Heights are from the top of a rotating wafer plate, angles from the middle of a purge strip. Sizes in mm.

- Job: a stationary ring round the plate that turns spent process gas down into the exhaust.
- Plate: radius 280, at 1,050 °C, growing 1.3 in radius. Its wafer pockets reach radius 263 and must stay open from above.
- Seat: a flat face at -29, out to radius 309, round a spigot of radius 296 that stands 4 high.
- Outlets inside the seat: 36 holes of 5 on radius 290.5, and a 0.9 gap at radius 284. Keep them open.
- Key at 0°: 7 wide, radius 306 to 307, 3 above the seat. The ring must always return to the same angle.
- Purge strip: inner radius 313, jets of 3 at height 27. Don't cover them.
- The lid joint is at 41.
- Load: own weight. It lifts off without tools.
- Hydrogen, ammonia, metal-organic vapour; no dust.
- 60 a year.

I let the ring rest by its weight and give it loose fits, so that it lifts straight off. Graphite bears the heat, and 0.1 mm of SiC keeps hydrogen and ammonia off it. The ring is turned. Its outer slope is milled, because a lug interrupts it.

The bore's radius of 270 mm clears the pockets by 7 and laps the plate by 10. The lip's underside is 6 mm above the plate. That opening is 2π × 270 × 6 = 10,200 mm², against about 2,300 mm² of outlets, so the ring doesn't throttle the gas. A 6 x 6 mm bevel fills the corner where the flow turns down.

The skirt is 10 mm thick and has 1 mm of radial play on the spigot before coating. A notch 8 wide and 4 high clears the key by 0.5 a side and 1 above, before coating. It sets the lug, 37° long and level at 20 mm, before the strip and below its jets. The outside radius of 307 mm leaves 6 to the strip.

CAD program (CadQuery, mm):

```python
"""Outer ring."""

import cadquery as cq

EDGE = 0.5
RING_BORE, CREST_R, KNEE_R, RING_R, SKIRT_R, RING_BLEND = 270, 274, 289, 307, 297, 4
LIP_Z, CREST_Z, KNEE_Z, RIM_Z = 6, 22.5, 20, 13
SKIRT_Z = -29
LUG_ANGLE = 37
LINER_R = 306
KEY_SLOT = 8
KEY_H = 3
KEY_PLAY = 1
EXHAUST_OUT = 309


def ring_section(rim_z):
    return cq.Workplane("XZ").polyline([
        (RING_BORE, LIP_Z), (SKIRT_R - LIP_Z, LIP_Z), (SKIRT_R, 0), (SKIRT_R, SKIRT_Z), (RING_R, SKIRT_Z), (RING_R, rim_z), (KNEE_R, KNEE_Z),
        (CREST_R, CREST_Z - 1), (CREST_R - 1, CREST_Z), (RING_BORE + EDGE, CREST_Z), (RING_BORE, CREST_Z - EDGE),
    ]).close()


def key_notch():
    return (
        cq.Workplane("XY", origin=(0, 0, SKIRT_Z))
        .center(EXHAUST_OUT, 0)
        .slot2D(2 * (EXHAUST_OUT - LINER_R + KEY_PLAY) + KEY_SLOT, KEY_SLOT)
        .extrude(KEY_H + KEY_PLAY)
    )


outer_edges = cq.selectors.RadiusNthSelector(-1)

ring = (
    ring_section(RIM_Z)
    .revolve(360, (0, 0), (0, 1))
    .edges("%CIRCLE").edges(outer_edges).edges(">Z")
    .fillet(RING_BLEND)
)

# level lug before the purge strip
lug = (
    ring_section(KNEE_Z)
    .revolve(LUG_ANGLE, (0, 0), (0, 1))
    .edges("%CIRCLE").edges(outer_edges).edges(">Z")
    .chamfer(EDGE)
    .rotate((0, 0, 0), (0, 0, 1), -LUG_ANGLE / 2)
)

# the key at 0° keeps the lug before the strip
result = ring.union(lug).cut(key_notch())
```
